Design the link between shoulder and elbow of a painting robot; 300 a year. The two axes are parallel, 800 mm apart. Heights run along them from the robot's centre plane.

- Shoulder reducer: end face at 212 mm, 200 across, nine M12 threads on 160. Peak 3,675 N m.
- Elbow reducer: end face at 207 mm, 146 across, nine M10 threads on 116. Peak 1,225 N m.
- Both are bolted from the far side. Between their centres runs a 14 mm wire bundle in pressurised air.
- Forearm and load, 70 kg, hang at 60 mm; their hoses sweep up to 172 at the hose guide, elsewhere up to 190.
- Crash buffers, at 240 degrees from level (shoulder, radius 144 mm, 89 kN) and on the forearm's line (elbow, 104 mm, 43 kN), strike 1 degree beyond -30/+210 and ±165 degrees.
- A hose guide needs four M4 threads, 180 × 164 mm apart, centred 390 mm out and 9 up.
- Each reducer's end face also has a hole for an 8 mm pin, on the bolt circle toward the arm's shoulder end, and a grease drain plug 14 mm across, 4 mm inside that circle and 60 degrees below the outward line.
- On the robot's side, two hose clips need M6 threads at height 212 mm, 224 out and 110 down, and 400 out and 95 down; two tie mounts need two M3 threads each, 19 mm apart, centred 602 out and 62 down, on a line that rises outward at 65 degrees, and 612 out and 68 up, along the arm.
- Inside, at height 256 mm, M6 threads take two wire clips, 290 and 510 out and 20 down, and an earth lead, 368 out and 24 up.
- Each joint's zeroing gauge needs a 4 mm reamed hole that points at the axis: at the shoulder at height 164 mm, 30 degrees above the outward line, in a face 175 mm from the axis; at the elbow at height 169 mm, straight up, in a face 119 mm from it.
- Solvent booth.

Bolting from the far side and laying wires both call for an open side. So the arm is a tray 84 mm deep with 10 mm walls, and a gasketed plate on 29 M6 threads closes it. The closed box resists the twist of the offset forearm, 70 kg × 9.81 × 0.2 m = 140 N m. Ribs stiffen the floor.

The ends are round, 187 and 124 mm in radius, joined by slightly hollow flanks. At the narrowest place, 236 mm wide, even a crash's full 89 kN × 0.144 m = 12,800 N m would give only about 50 MPa.

Each reducer sits in a 4 mm recess that centres it. Under the screw heads stand 24 mm of metal at the shoulder and 29 at the elbow, spot-faced for washers. Skirts reach round the reducers, and cast lugs inside them, 19 and 14 mm high, meet the buffers.

A356 is sand-cast rim down over one core, which suits 300 a year. Milling is confined to the two sides.

The model, in CadQuery:

```python
"""Upper arm."""

import math
import cadquery as cq


class Sizes:
    """The sizes of a reducer."""

    def __init__(self, od, body, out, carrier, carrier_pcd, carrier_bolt, sleeve, washer, nose, lug, buffer):
        self.od, self.body, self.out = od, body, out
        self.carrier, self.carrier_pcd, self.carrier_bolt = carrier, carrier_pcd, carrier_bolt
        self.sleeve, self.washer = sleeve, washer
        self.nose, self.lug, self.buffer = nose, lug, buffer


SHOULDER_RANGE, ELBOW_RANGE, OVERRUN = (-30, 210), (-165, 165), 1
DRAFT = 1.5
LEAN = math.tan(math.radians(DRAFT))
EDGE = 0.5  # lead-in chamfer
BLEND = 5  # between the walls of a casting
POINT = 0.3  # length of a 118 degree drill point, in diameters
PITCH = {3: 0.5, 4: 0.7, 5: 0.8, 6: 1, 8: 1.25, 10: 1.5, 12: 1.75, 16: 2, 20: 2.5}
CLEAR = {3: 3.4, 4: 4.5, 5: 5.5, 6: 6.6, 8: 9, 10: 11, 12: 13.5, 16: 17.5, 20: 22}
CARRIER_PIN_D, CARRIER_PIN_SHANK = 8, 12
SHOULDER_SEAT = 152
RIM_T = 14
SHOULDER_MOTOR_ANGLE = 240
UPPER_ARM, SHOULDER_R, ELBOW_R, FLANK_R = 800, 187, 124, 2600
ARM_BACK = 222
ARM_RIM = 306
COVER_EDGE = 11
COVER_SCREWS = 29
ARM_WALL, ARM_RIBS, CLIP_BOSSES, CLIP_BOSS_Y, CLIP_BOSS_Z = 10, (230, 400, 570), (290, 510), -20, 256
ARM_SKIRT_GAP, SHOULDER_SKIRT_R = 3, 176
SPOT_FACE = 2  # under the washers of the carrier screws
HOSE_BOSSES = ((224, -110), (400, -95))
HOSE_BOSS_Z = ARM_BACK - 10
TRAY_AT = (390, 9)
TRAY_W = 142
TRAY_SCREW_PITCH = (180, TRAY_W + 22)
FOREARM_SHIFT = 60
DRUM_R = 120
ELBOW_SEAT = 97
LARGE = Sizes(od=293, body=244, out=60, carrier=200, carrier_pcd=160, carrier_bolt=12,
              sleeve=50, washer=24, nose=22, lug=19, buffer=22)
SMALL = Sizes(od=222, body=180, out=50, carrier=146, carrier_pcd=116, carrier_bolt=10,
              sleeve=40, washer=20, nose=12, lug=14, buffer=11)
RECESS = 4
CARRIER_BOLTS = 9
STOP_GAP = 2
DRAIN_WAY = 16
PILOT_HOLE = CLEAR[6]  # behind each carrier's dowel
LUG_BLEND = 2
SHOULDER_MEETS = 24
ZERO_D, ZERO_DEPTH = 4, 6  # reamed holes on both sides of each joint take the two pins of its zeroing gauge


def polar(r, angle):
    return r * math.cos(math.radians(angle)), r * math.sin(math.radians(angle))


def circle_of(pcd, count, start=0):
    return [polar(pcd / 2, start + 360 * k / count) for k in range(count)]


for drive in (LARGE, SMALL):
    drive.face = drive.out - RECESS  # from the flange seat to the driven casting
    drive.carrier_bolts = circle_of(drive.carrier_pcd, CARRIER_BOLTS)
    drive.stop_in = drive.body / 2 + STOP_GAP
    drive.dowel = polar(drive.carrier_pcd / 2, 180)
    drive.drain = polar(drive.carrier_pcd / 2 - 4, -60)
SMALL.meets = 180 - ELBOW_RANGE[1] - OVERRUN  # from a stop's nose to the lug that it meets
SHOULDER_LUGS = [SHOULDER_MOTOR_ANGLE - limit + side * (SHOULDER_MEETS + OVERRUN) for limit, side in zip(SHOULDER_RANGE, (1, -1))]
SHOULDER_FACE, ELBOW_FACE = SHOULDER_SEAT + LARGE.face, FOREARM_SHIFT + ELBOW_SEAT + SMALL.face
ARM_HUB = ARM_BACK + ARM_WALL + 4
ARM_EARTH = (368, 24)


def turned(points, z, *section):
    """A turned piece at each point, its section through (diameter, height above z)."""
    piece = (
        cq.Workplane("XZ")
        .polyline([(d / 2, h) for d, h in section])
        .close()
        .revolve(360, (0, 0, 0), (0, 1, 0))
        .val()
    )
    return (
        cq.Workplane("XY", origin=(0, 0, z))
        .pushPoints(points)
        .eachpoint(lambda place: piece.moved(place), True)
    )


def tapped(points, z, d, depth, into=-1):
    """Blind threads, drilled three pitches deeper; into is 1 in a face that looks down."""
    core, floor = round(d - PITCH[d], 1), depth + 3 * PITCH[d]
    return turned(points, z, (0, 0), (d, 0), (d, into * depth), (core, into * depth),
                  (core, into * floor), (0, into * (floor + POINT * core)))


def drilled(points, z, d, height):
    return cq.Workplane("XY", origin=(0, 0, z)).pushPoints(points).circle(d / 2).extrude(height)


def boss(points, z, d, height, into=-1):
    """A drafted boss under each point; into is 1 where it stands under a face that looks down."""
    root = d + 4 * LEAN * height
    return turned(points, z, (0, 0), (d, 0), (root, into * height), (0, into * height))


def meeting(body, *parts):
    """The edges of a body along which the surfaces of its parts meet."""
    skins = [cq.Compound.makeCompound(part.shells().vals()) for part in parts]

    def on_all(edge):
        middle = cq.Vertex.makeVertex(*edge.positionAt(0.5).toTuple())
        return all(skin.distance(middle) < 0.01 for skin in skins)

    return body.edges().filter(on_all)


def along_rim(rim, count, start):
    """Points at even steps round an outline, the first nearest to start."""
    trial = rim.positions([k / 2000 for k in range(2000)])
    first = min(range(2000), key=lambda k: (trial[k] - cq.Vector(*start)).Length) / 2000
    points = rim.positions([(first + k / count) % 1 for k in range(count)])
    return [(round(p.x, 1), round(p.y, 1)) for p in points]


def carrier_seat(drive, thickness):
    """Recess, cable way, bolt ring, dowel and a way to the grease drain of a reducer's carrier, upwards from z = 0."""
    return (
        turned([(0, 0)], 0, (0, 0), (drive.carrier + 2 * EDGE, 0), (drive.carrier, EDGE), (drive.carrier, RECESS), (0, RECESS))
        .union(drilled([(0, 0)], 0, drive.sleeve + 10, thickness))
        .union(drilled(drive.carrier_bolts, 0, CLEAR[drive.carrier_bolt], thickness))
        .union(drilled([drive.dowel], RECESS, CARRIER_PIN_D, CARRIER_PIN_SHANK))
        .union(drilled([drive.dowel], 0, PILOT_HOLE, thickness))  # the dowel stops on the step, and is driven out from behind
        .union(drilled([drive.drain], 0, DRAIN_WAY, thickness))
    )


def arm_outline(inset, z=0):
    """Two round ends, joined by hollow flanks that touch both."""
    near, far = FLANK_R + SHOULDER_R, FLANK_R + ELBOW_R
    x = (near ** 2 - far ** 2 + UPPER_ARM ** 2) / (2 * UPPER_ARM)
    centre, elbow = cq.Vector(x, math.sqrt(near ** 2 - x ** 2), 0), cq.Vector(UPPER_ARM, 0, 0)
    a = centre.normalized() * (SHOULDER_R - inset)
    b = elbow + (centre - elbow).normalized() * (ELBOW_R - inset)
    waist = centre.y - FLANK_R - inset
    return (
        cq.Workplane("XY", origin=(0, 0, z))
        .moveTo(a.x, a.y)
        .threePointArc((inset - SHOULDER_R, 0), (a.x, -a.y))
        .threePointArc((x, -waist), (b.x, -b.y))
        .threePointArc((UPPER_ARM + ELBOW_R - inset, 0), (b.x, b.y))
        .threePointArc((x, waist), (a.x, a.y))
        .close()
    )


def arm_tray(inset, top):
    return (
        arm_outline(inset)
        .extrude(top - ARM_BACK - inset, taper=DRAFT)
        .faces(">Z").edges().fillet(20 - inset)
        .rotate((0, 0, 0), (1, 0, 0), 180)
        .translate((0, 0, top))
    )


INNER_BOSSES = [*((x, CLIP_BOSS_Y) for x in CLIP_BOSSES), ARM_EARTH]
ARM_TIES = ((602, -62, 65), (612, 68, 180))
ARM_ENDS = ((LARGE, 0, SHOULDER_FACE, SHOULDER_SKIRT_R, SHOULDER_LUGS, SHOULDER_MEETS), (SMALL, UPPER_ARM, ELBOW_FACE, DRUM_R, [180], SMALL.meets))


def stop_lug(drive, reach, meets):
    """Each flank lies flat on the buffer that meets it, and is higher than that buffer spreads."""
    c, s = polar(1, meets)
    spread = drive.nose / 2 + drive.buffer
    flank = [(x * c + spread * s, x * s - spread * c) for x in (drive.stop_in, reach)]
    return (
        cq.Workplane("XY")
        .polyline([(x, -y) for x, y in flank] + flank[::-1])
        .close()
        .extrude(drive.lug, taper=DRAFT)
        .rotate((0, 0, 0), (1, 0, 0), 180)
    )


def arm_skin():
    """The tray, with a skirt round each reducer."""
    skin = arm_tray(0, ARM_RIM)
    for drive, x, face, r, lugs, meets in ARM_ENDS:
        lip, bore = face - drive.face + ARM_SKIRT_GAP, max(drive.od + 5, 2 * r - 26)
        skirt = turned([(x, 0)], 0, (0, face), (bore, face), (bore + 2, lip), (2 * r - 2, lip),
                       (2 * r + 1.5, ARM_BACK + 24), (0, ARM_BACK + 24))
        skin = meeting(skin.union(skirt), skin, skirt).fillet(BLEND)
        for turn in lugs:
            lug = stop_lug(drive, bore / 2 + 2, meets)
            skin = skin.union(lug.rotate((0, 0, 0), (0, 0, 1), turn).translate((x, 0, face)))
        skin = (
            skin.edges("%LINE")
            .filter(lambda edge: abs(edge.Center().z - face) < 0.01)
            .fillet(LUG_BLEND)
        )
    bosses = boss(HOSE_BOSSES, HOSE_BOSS_Z, 22, 14, into=1)
    return meeting(skin.union(bosses), skin, bosses).fillet(3)


def arm_room():
    floor = ARM_BACK + ARM_WALL
    room = (
        arm_tray(ARM_WALL, ARM_RIM - RIM_T - 4)
        .faces(">Z").edges().fillet(BLEND)
        .union(arm_outline(2 * COVER_EDGE, ARM_RIM).extrude(-RIM_T - 6))
    )
    ribs = (
        cq.Workplane("XY", origin=(0, 0, floor - 1))
        .pushPoints([(x, 0) for x in ARM_RIBS])
        .box(8, 2 * SHOULDER_R, 19, centered=(True, True, False))
        .union(
            cq.Workplane("XY", origin=(0, 0, floor - 1))
            .pushPoints([(UPPER_ARM / 2, y) for y in (-62, 62)])
            .box(UPPER_ARM - 230, 8, 15, centered=(True, True, False))
        )
    )
    for drive, x, *_ in ARM_ENDS:
        ribs = ribs.union(boss([(x, 0)], ARM_HUB + SPOT_FACE, drive.carrier, 6 + SPOT_FACE))
    ribs = ribs.union(boss(INNER_BOSSES, CLIP_BOSS_Z, 16, CLIP_BOSS_Z - floor + 1))
    return meeting(room.cut(ribs), room, ribs).fillet(3)


arm = arm_skin().cut(arm_room())
for (drive, x, face, r, *_), angle in zip(ARM_ENDS, (30, 90)):
    arm = arm.cut(carrier_seat(drive, ARM_HUB + SPOT_FACE - face).translate((x, 0, face)))
    arm = arm.cut(drilled(drive.carrier_bolts, ARM_HUB, drive.washer + 1, SPOT_FACE).translate((x, 0, 0)))
    zero = (
        cq.Workplane("YZ", origin=(r, 0, face - drive.face + 12))
        .circle(ZERO_D / 2)
        .extrude(-ZERO_DEPTH)
        .rotate((0, 0, 0), (0, 0, 1), angle)
        .translate((x, 0, 0))
    )
    arm = arm.cut(zero)

cover_screws = along_rim(arm_outline(COVER_EDGE).val(), COVER_SCREWS, (-SHOULDER_R, 0, 0))
tie_screws = [(x + dx, y + dy) for x, y, turn in ARM_TIES for dx, dy in (polar(-9.5, turn), polar(9.5, turn))]
tray_screws = [(TRAY_AT[0] + i * TRAY_SCREW_PITCH[0] / 2, TRAY_AT[1] + j * TRAY_SCREW_PITCH[1] / 2)
               for i, j in ((1, 1), (-1, 1), (-1, -1), (1, -1))]
arm = (
    arm.cut(tapped(cover_screws, ARM_RIM, 6, 12))
    .cut(tapped(INNER_BOSSES, CLIP_BOSS_Z, 6, 12))
    .cut(tapped(HOSE_BOSSES, HOSE_BOSS_Z, 6, 12, into=1))
    .cut(tapped(tie_screws, ARM_BACK, 3, 6, into=1))
    .cut(tapped(tray_screws, ARM_BACK, 4, 6, into=1))
)

result = arm
```
